Two gear pins in a servo need their upper ends steadied in an aluminium cover. Each pin is hardened steel, 3 mm m6, stands still and reaches 4.2 mm into the cover, measured from its inner face. The hole there is 5.00 mm across and 4 mm deep, narrowing to 4.8 mm beyond. A gear on the pin turns at up to 730 rpm with its end face 0.4 mm below the cover, and may rub when it lifts. The heavier pin presses sideways with about 525 N at stall. At two per servo, 6,000 are needed a year.

Pressed straight against aluminium, a lifting steel gear would wear the cover. A flanged bush in phosphor bronze supports the pin and gives the gear a bearing face.

The body is 4 mm long, the full depth of the hole. Pressure from the pin is then 525 / (3.02 × 4) = 43 MPa, and since the pin does not turn, the bore hardly wears.

The flange is 6.5 mm across and 0.3 mm thick. It stops the bush at the right depth and leaves the gear 0.1 mm of end play.

The body is 5.02 mm, 0.02 mm tight in its hole. Pressing it in closes the bore from 3.03 to about 3.02 mm, and a sizing pin then trues it. The bore has a wide lead-in at the flange, because the cover is lowered blind over both pins.

Seat, bore and flange are turned in one chucking, so they run true to each other.

The model, in FreeCAD:

```python
"""Bush. Origin: under the flange; the body points to -z."""

import FreeCAD as App
import Part
from FreeCAD import Vector

LEAD_IN = 0.3
PRESS = 0.02
BUSH_D = 5
BUSH_L = 4
BUSH_FLANGE_D = 6.5
BUSH_FLANGE_T = 0.3
BUSH_BORE = 3.03  # closes to 3.02 as the bush is pressed in


def seat(d, depth, lead=LEAD_IN):
    """A flat-bottomed hole toward -z with its lead-in chamfer, to be subtracted."""
    hole = Part.makeCylinder(d / 2, depth, Vector(0, 0, -depth))
    cone = Part.makeCone(d / 2, d / 2 + lead, lead, Vector(0, 0, -lead))
    return hole.fuse(cone).removeSplitter()


def rim_at(part, z):
    """The outer edges of the largest flat face at that height."""
    faces = [f for f in part.Faces if isinstance(f.Surface, Part.Plane) and abs(f.CenterOfMass.z - z) < 1e-3]
    return max(faces, key=lambda f: f.Area).OuterWire.Edges


bush = Part.makeCylinder((BUSH_D + PRESS) / 2, BUSH_L, Vector(0, 0, -BUSH_L))
bush = bush.makeChamfer(LEAD_IN, rim_at(bush, -BUSH_L))
bush = bush.fuse(Part.makeCylinder(BUSH_FLANGE_D / 2, BUSH_FLANGE_T)).removeSplitter()
bush = bush.cut(seat(BUSH_BORE, BUSH_L + BUSH_FLANGE_T).translated(Vector(0, 0, BUSH_FLANGE_T)))

result = bush.removeSplitter()
Part.show(result)
```
